- Job: catch and show up to 15 mL of filtrate, carry a filter insert in the centrifuge, and store the filtrate afterwards.
- Heights are from the tip.
- Rotor adapter and rack, 30.2 mm holes: flat tip 5.5, 70° cone 16 high and 27.9 across at its top, 29.7 at the rim, length 114.5.
- Insert: a 29.7 flange with an R0.5 root sits on the rim. Below it the insert is 27.3 across, 26.2 at height 82.5 and 25.2 at 48.5. Its foot is at 46; upright, 15 mL must stay below it.
- Cap: round thread 31.5, pitch 2, three starts, from 105.5 to 112.5.
- Load: 1,160 N down on the rim.
- Marks at 5, 7.5, 10 and 15 mL, true to 10%.
- pH 1 to 9, 2 to 40 °C, 70% ethanol.
- 2 million a year.

The adapter fixes the outside, so my choices are the bore, the rim and the marks. Clear medical polypropylene stands the acids and ethanol and shows the level. At 2 million a year I injection mould it, gated at the tip.

Apart from the thread, the wall thins from 1.5 mm at the cone to 0.95 mm at the rim, so melt runs from thick to thin. That tapers the bore by about 0.85° a side, which frees the long core. The bore ends at 27.8 mm and leaves the insert about 0.3 mm a side. A 0.3 mm chamfer leads the insert in and clears its R0.5 root. The land left on the rim is 59 mm², so 1,160 N gives 20 MPa.

I place the marks from the volume of cone and tapered bore. Fifteen millilitres stands at 40.7 mm, 5.3 below the insert's foot. The ticks are only 0.12 mm deep, so the side-drawing mould halves release them.

The part in FreeCAD (millimetres):

```python
"""Tube."""

import math

import FreeCAD as App
import Part
from FreeCAD import Vector

tube_h, rim_d, rim_bore = 114.5, 29.7, 27.8
rim_chamfer = 0.3  # lead-in, and room for the flange's root
cone_h, cone_d, cone_angle, cone_wall = 16, 27.9, 35, 1.5
thread_d = 31.5
thread_z0, thread_z1, thread_chamfer = 105.5, 112.5, 0.6  # it runs out at both ends
tube_marks = (5, 7.5, 10, 15)  # millilitres
dash_azimuths, dash_arc = (-57, -9), 20
tick_w, tick_depth = 0.5, 0.12
tip_r = cone_d / 2 - cone_h * math.tan(math.radians(cone_angle))
floor_r = tip_r - cone_wall * math.tan(math.radians(45 - cone_angle / 2))
knee_r, knee_z = cone_d / 2 - cone_wall, cone_h + cone_wall * math.tan(math.radians(cone_angle / 2))
axis = Vector(0, 0, 1)


def tube_level(ml):
    """The height at which the tube holds so many millilitres: the cone, then the tapered bore."""
    in_cone = math.pi * (knee_z - cone_wall) * (floor_r**2 + floor_r * knee_r + knee_r**2) / 3
    taper = (rim_bore / 2 - knee_r) / (tube_h - knee_z)
    return knee_z + ((knee_r**3 + 3 * taper * (1000 * ml - in_cone) / math.pi) ** (1 / 3) - knee_r) / taper


def ticks(levels, low, high):
    """The sections of a scale's ticks, in a wall that runs from low to high (radius, height)."""
    slope = (high[0] - low[0]) / (high[1] - low[1])
    sections = []
    for z in levels:
        r = low[0] + slope * (z - low[1]) - tick_depth
        z0, z1 = z - tick_w / 2, z + tick_w / 2
        sections.append(Part.Face(Part.makePolygon([
            Vector(r, 0, z0), Vector(r + 1, 0, z0), Vector(r + 1, 0, z1), Vector(r, 0, z1), Vector(r, 0, z0)])))
    return sections


def round_corner(before, corner, after, radius):
    """The start, middle and end of the arc that rounds a corner."""
    a = (before - corner).normalize()
    b = (after - corner).normalize()
    half_angle = a.getAngle(b) / 2
    reach = radius / math.tan(half_angle)
    middle = corner + (a + b).normalize() * (radius / math.sin(half_angle) - radius)
    return corner + a * reach, middle, corner + b * reach


def turned(points, radius):
    """A solid of revolution from (radius, height) points, its second and third corners rounded."""
    p = [Vector(r, 0, z) for r, z in points]
    tip = round_corner(p[0], p[1], p[2], radius)
    knee = round_corner(p[1], p[2], p[3], radius)
    edges = [
        Part.LineSegment(p[0], tip[0]).toShape(),
        Part.Arc(*tip).toShape(),
        Part.LineSegment(tip[2], knee[0]).toShape(),
        Part.Arc(*knee).toShape(),
    ]
    edges += Part.makePolygon([knee[2]] + p[3:] + [p[0]]).Edges
    return Part.Face(Part.Wire(edges)).revolve(Vector(0, 0, 0), axis, 360)


def tube_room():
    return turned([(0, cone_wall), (floor_r, cone_wall), (knee_r, knee_z), (rim_bore / 2, tube_h - rim_chamfer),
                   (rim_bore / 2 + rim_chamfer, tube_h), (0, tube_h)], 1)


low, high = (cone_d / 2, cone_h), (rim_d / 2, thread_z0)
tube = turned([(0, 0), (tip_r, 0), low, high, (thread_d / 2, thread_z0), (thread_d / 2, thread_z1),
               (rim_d / 2, thread_z1 + thread_chamfer), (rim_d / 2, tube_h), (0, tube_h)], 1.5)
tube = tube.cut(tube_room())
for azimuth in dash_azimuths:  # filtrate scale
    for tick in ticks(map(tube_level, tube_marks), low, high):
        dash = tick.revolve(Vector(0, 0, 0), axis, dash_arc)
        dash.rotate(Vector(0, 0, 0), axis, azimuth)
        tube = tube.cut(dash)

result = tube
Part.show(result)
```
